1,800,000 of these sheets a year make the iron cores of servo motors, each core 45 mm long. The core carries twelve coils, one to a tooth, of 44 turns of 0.75 mm wire laid by a needle from inside. An eight-pole magnet rotor, 42 mm across, turns inside at up to 5000 rpm; peak torque is 7.16 N m. Outside, the core is shrunk into an aluminium bore of 74.00 mm, which grows 0.06 mm more than the steel when warm. With angles from x, a 3 mm radial pin at 90° reaches in to radius 35.5 mm, and three plastic feet, 1.4 mm across, enter at radius 34.3 mm, at 0°, 150° and 210°.

The field alternates at 333 Hz at top speed, so the iron must be thin. I take 0.5 mm electrical steel, stamped in a progressive die. A 0.35 mm sheet would lose less, but needs about 129 for each core.

The outside is 74.1 mm, for a 0.1 mm shrink fit. The 43 mm bore leaves a gap of 0.5 mm. Teeth are 5.6 mm wide. Each splits its flux between two sides of the yoke, which is about 3.4 mm deep behind the slots and so carries the 2.8 mm share. The slot mouth is 2.2 mm, wide enough for the wire and its needle.

The notch for the pin and the 1.6 mm holes for the feet all lie behind tooth centres, where the iron is deepest and no slot is weakened. The notch also lines up the sheets for stacking. Slot corners are rounded, which spares the liner and the die.

The part in build123d (millimetres):

```python
"""Stator lamination."""

import math
from build123d import *

STATOR_D = 74
SHRINK = 0.1
PIN_D = 3
TEETH = 12
SHEET = 0.5
STATOR_BORE, TOOTH_W, TIP_BACK, YOKE_FLAT, SLOT_MOUTH, SLOT_R, SLOT_FLOOR_R = 43, 5.6, 22.7, 32.6, 2.2, 0.3, 2
NOTCH_W, NOTCH_DEPTH = PIN_D, 1.5  # the spring pin fills it; it also clocks the sheets in the stacking fixture
PEG_ANGLES = (0, 150, 210)  # uneven, so that the plastic feet can't be set a tooth off
FOOT_AT = 34.3
FOOT_HOLE = 1.6
PEG_AT = 33.5


def turned(point, degrees):
    """The point, turned about the axis; a third figure (a corner's radius) is kept."""
    c, s = math.cos(math.radians(degrees)), math.sin(math.radians(degrees))
    return (point[0] * c - point[1] * s, point[0] * s + point[1] * c, *point[2:])


def lean(height, degrees):
    return height * math.tan(math.radians(degrees))


def outline(corners, plane=Plane.XY):
    """A sketch through corners (x, y) or (x, y, radius)."""
    area = sum(a[0] * b[1] - b[0] * a[1] for a, b in zip(corners, [*corners[1:], corners[0]]))
    with BuildSketch(plane) as sketch:
        Polygon(*[c[:2] for c in (corners if area > 0 else corners[::-1])], align=None)
        for x, y, radius in (c for c in corners if len(c) > 2):
            fillet(sketch.vertices().sort_by_distance((x, y, 0))[0], radius)
    return sketch.sketch


HALF_PITCH = 180 / TEETH
FEET, PEGS = ([turned((r, 0), a) for a in PEG_ANGLES] for r in (FOOT_AT, PEG_AT))


def both_sides(side, floor):
    """Corners along the tooth on x, then across the slot's floor, and back along the next tooth."""
    return [*side, floor, *[turned((p[0], -p[1], *p[2:]), 2 * HALF_PITCH) for p in side[::-1]]]


def slot_floor(flat, radius):
    return (flat, lean(flat, HALF_PITCH), radius)


def slot_corners():
    """One slot; its mouth runs on into the bore."""
    mouth = lean(TIP_BACK, HALF_PITCH) - SLOT_MOUTH / 2 / math.cos(math.radians(HALF_PITCH))
    return both_sides([turned((STATOR_BORE / 2 - 1, -SLOT_MOUTH / 2), HALF_PITCH), (TIP_BACK, mouth), (TIP_BACK, TOOTH_W / 2, SLOT_R), (YOKE_FLAT, TOOTH_W / 2, SLOT_R)],
                      slot_floor(YOKE_FLAT, SLOT_FLOOR_R))


NOTCH = [(-NOTCH_W / 2, STATOR_D / 2 + 0.5), (-NOTCH_W / 2, STATOR_D / 2 - NOTCH_DEPTH, SLOT_R), (NOTCH_W / 2, STATOR_D / 2 - NOTCH_DEPTH, SLOT_R), (NOTCH_W / 2, STATOR_D / 2 + 0.5)]

with BuildPart() as sheet:
    with BuildSketch():
        Circle((STATOR_D + SHRINK) / 2)
        Circle(STATOR_BORE / 2, mode=Mode.SUBTRACT)
        with PolarLocations(0, TEETH):
            add(outline(slot_corners()), mode=Mode.SUBTRACT)
        add(outline(NOTCH), mode=Mode.SUBTRACT)
        with Locations(*FEET):
            Circle(FOOT_HOLE / 2, mode=Mode.SUBTRACT)
    extrude(amount=SHEET)

result = sheet.part
```
